- The last part of a robot arm: carries the tool and turns with the final joint.
- Datum: the joint's output face, z = 0, on its axis.
- Joint side: a drive flange, 74 mm across and 9 mm thick, with six radial M3 threads at z = 4.5. One stands 8° off the even pitch.
- A rubber ring, 92 mm outside, sits on 87 mm from z = 0 to 9.5.
- Tool side: ISO 9409-1-50-4-M6 at z = 50, with a 31.5 mm recess and a 6 mm locating pin with a 7.5 mm collar.
- A 12 mm wide cable strap wraps round 92 mm, from z = 12 to 24.
- Wires for the tool's sensor pass through the middle.
- Loads: 3 kg, a 40 N push across the axis 52 mm beyond the tool face, and 37 N m peak joint torque.
- Wiped with disinfectant.
- Yearly need: 60.

Nearly every surface is round about one axis, so I turn it from 6061-T6 bar. The mill then adds the bolt circle, and a jig the radial holes.

The joint end is a 74 mm socket over the drive flange. Six countersunk M3 holes lie in its 87 mm outside, so the rubber ring covers the heads. At 37 N m each screw bears 37 / 0.037 / 6 = 167 N. The odd hole lets the part go on one way only.

Outside, a 92 mm cylinder runs from z = 9.5 to 26 to carry the strap, then tapers toward the 63 mm tool face. Inside, a 66 mm hollow saves weight but stops at z = 33. The 17 mm left under the face holds 10 mm of M6 thread. A 25 mm hole passes the wires.

The pin's hole is counterbored so that its collar lies below the face. The aluminium is left bare; how it stands the disinfectant must be tested.

CAD program (build123d, mm):

```python
"""Tool flange. Face to ISO 9409-1-50-4-M6."""

import math
from types import SimpleNamespace as Sizes
from build123d import *

PITCH = {2.5: 0.45, 3: 0.5, 4: 0.7, 5: 0.8, 6: 1.0, 8: 1.25}
TAP_DRILL = {2.5: 2.05, 3: 2.5, 4: 3.3, 5: 4.2, 6: 5.0, 8: 6.8}
CLEAR = {2.5: 2.9, 3: 3.4, 4: 4.5, 5: 5.5, 6: 6.6, 8: 9.0}
SUNK_HEAD = 2.24  # ISO 10642: head over thread
BREAK = 0.4  # lead-in chamfer of turned pieces
HAND = 250
J7_AT = 200
EFFICIENCY = 0.65  # of a hollow strain wave gear with its seals
BAND = 2.5
SOCKET_LEDGE = 4
FACED = {"seat": 6, "web": 8}  # a seam's face is cleaned so much wider than its joint
PIN_SINK = (2, 1.2)
KEY_ANGLE = 8  # one radial screw stands off the pitch, so that a seam closes one way only
TAIL_T = 10
SPACER = 2


def joint_sizes(**given):
    """The sizes of one family of joints, with the places along its axis."""
    s = Sizes(**given)
    s.rated = math.floor(s.motor_torque * s.ratio * EFFICIENCY)
    s.input = s.rear - s.stub
    s.stack_top = s.input - 4
    s.rotor_end = s.input - s.stack - 6
    s.floor = s.rotor_end - 4
    s.back = s.floor - s.bearing[2] - 1.5
    s.behind = s.back - s.brake
    s.board = s.behind - TAIL_T - SPACER
    s.tail, s.ring_bore = s.bearing[0] - 0.06, s.bearing[0] - 1
    s.groove = s.d - 2 * BAND
    s.web = s.flange_t - 3
    s.out_points = [(s.out_pcd / 2 * math.sin(a), s.out_pcd / 2 * math.cos(a)) for a in (math.tau * (k + 0.5) / s.out_n for k in range(s.out_n))]
    s.out_pin, s.seat_pin = (0, -s.out_pcd / 2), (s.gear_pcd / 2, 0)
    s.radial_angles = [90 + (k + 0.5) * 360 / s.radials + KEY_ANGLE * (k == 0) for k in range(s.radials)]
    return s


SMALL = joint_sizes(tag="17", d=92, flange=74, gear_d=82, gear_t=6, gear_pcd=73, gear_n=6, gear_m=3, gear_length=12, body=64, seat=-14, rear=-25, out_d=54, out_pcd=40, out_n=6,
                    motor=50, stack=8, coil=4, air=35, rotor=26, input_length=20, carrier_pcd=57, carrier_m=3, carrier_length=35, brake=8, brake_length=20, brake_thread=10, lead_r=20.5, disc=33, radials=6,
                    kind="flat hollow", ratio=120, gear_torque=27, peak=37, motor_torque=0.25, amps=3, brake_torque=0.3, grams=(310, 110, 40, 83, 33, 90, 12),
                    bore=14, input_d=27, input_pcd=21, input_m=2.5, stub=3, pilot=24, tube=11.112, tube_wall=1.4, shaft_bore=12, shoulder=16.3, bearing=(15, 24, 5), ball="6802", tube_bearing=(10, 15, 4), tube_ball="6700",
                    flange_t=9, radial_m=3, radial_length=12, out_m=4, out_length=10)
TOOL_FACE, TOOL_PCD, TOOL_RECESS, TOOL_RECESS_DEPTH, TOOL_DOWEL, TOOL_THREAD = 63, 50, 31.5, 6, 6, 10  # ISO 9409-1-50-4-M6
UP = (Align.CENTER, Align.CENTER, Align.MIN)
CUT = Mode.SUBTRACT
RADIAL = Rot(0, 90, 0)  # z along +x


def rod(d, z0, z1, mode=Mode.ADD):
    with Locations((0, 0, min(z0, z1))):
        Cylinder(d / 2, abs(z1 - z0), align=UP, mode=mode)


def drilled_depth(m, thread):
    return thread + 3 * PITCH[m]


def tapped(m, thread, mode=CUT):
    """A blind tapped hole from z = 0 downward."""
    rod(m, 0, -thread, mode)
    rod(TAP_DRILL[m], 0, -drilled_depth(m, thread), mode)


def circle_of(pcd, angles):
    """Points on a bolt circle: a count, or the angles."""
    angles = [(k + 0.5) * 360 / angles for k in range(angles)] if isinstance(angles, int) else angles
    return [(pcd / 2 * math.cos(math.radians(a)), pcd / 2 * math.sin(math.radians(a))) for a in angles]


def stepped(top, steps, inside=False, edge=BREAK):
    """(diameter, z) down a shaft or bore whose steps are (diameter, lower end), with a chamfer on each outer corner."""
    way, points = -1 if inside else 1, []
    for k, (d, low) in enumerate(steps):
        rise = [way * (d - steps[i][0]) / 2 if 0 <= i < len(steps) else 9 for i in (k - 1, k + 1)]
        first, last = (edge if r > edge + 0.15 else 0 for r in rise)
        points += [(d - 2 * way * first, top), (d, top - first)] if first else [(d, top)]
        points += [(d, low + last), (d - 2 * way * last, low)] if last else [(d, low)]
        top = low
    return points


def turned(outer, inner):
    with BuildSketch(Plane.XZ, mode=Mode.PRIVATE) as section:
        Polygon(*[(d / 2, z) for d, z in outer + inner[::-1]], align=None)
    revolve(section.sketch, Axis.Z)


def radial_places(s, d):
    """Mouths of the radial screws of a seam, z outward."""
    return [Rot(0, 0, a) * Pos(d / 2, 0, s.flange_t / 2) * RADIAL for a in s.radial_angles]


def seam_and_bore(s, d):
    """The face of a seam, the groove of its ring, and an H7 bore with its lead-in."""
    rod(s.d + FACED["web"], -20, s.flange_t + 0.5)
    rod(s.groove, 0, s.flange_t + 0.5, CUT)
    rod(d, 0, s.flange_t)
    Cone(d / 2 + BREAK, d / 2, BREAK, align=UP)


def flange_socket(s):
    """What the cutters take for an output flange and its radial screws."""
    head, clear, wall = SUNK_HEAD * s.radial_m / 2, CLEAR[s.radial_m] / 2, (s.groove - s.flange) / 2
    screw_hole = Solid.revolve(Face(Wire.make_polygon([(0, 0, 0.5), (head + 0.5, 0, 0.5), (clear, 0, clear - head), (clear, 0, -wall - 1), (0, 0, -wall - 1)])), 360, Axis.Z)
    with BuildPart(mode=Mode.PRIVATE) as cut:
        seam_and_bore(s, s.flange)
        with Locations(*radial_places(s, s.groove)):
            add(screw_hole)
    return cut.part


def tool_flange_profile():
    s, top = SMALL, HAND - J7_AT
    outer = [(TOOL_FACE - 1, top), (TOOL_FACE, top - 0.5), (TOOL_FACE, top - 7), (s.d - 16, top - 7), (s.d - 6, top - 12), (s.d, top - 24), (s.d, s.flange_t + 0.5), (s.groove, s.flange_t + 0.5), (s.groove, BREAK), (s.groove - 2 * BREAK, 0)]
    return outer, stepped(top, [(TOOL_RECESS, top - TOOL_RECESS_DEPTH), (25, top - 17), (s.flange - 2 * SOCKET_LEDGE, s.flange_t), (s.flange, 0)], True)


s, top = SMALL, HAND - J7_AT
with BuildPart() as flange:
    turned(*tool_flange_profile())
    add(flange_socket(s), mode=CUT)
    with Locations(*[(x, y, top) for x, y in circle_of(TOOL_PCD, 4)]):
        tapped(6, TOOL_THREAD)
    with Locations((0, TOOL_PCD / 2)):
        rod(TOOL_DOWEL, top - 8, top, CUT)
        rod(TOOL_DOWEL + PIN_SINK[0], top - PIN_SINK[1], top, CUT)

result = flange.part
```
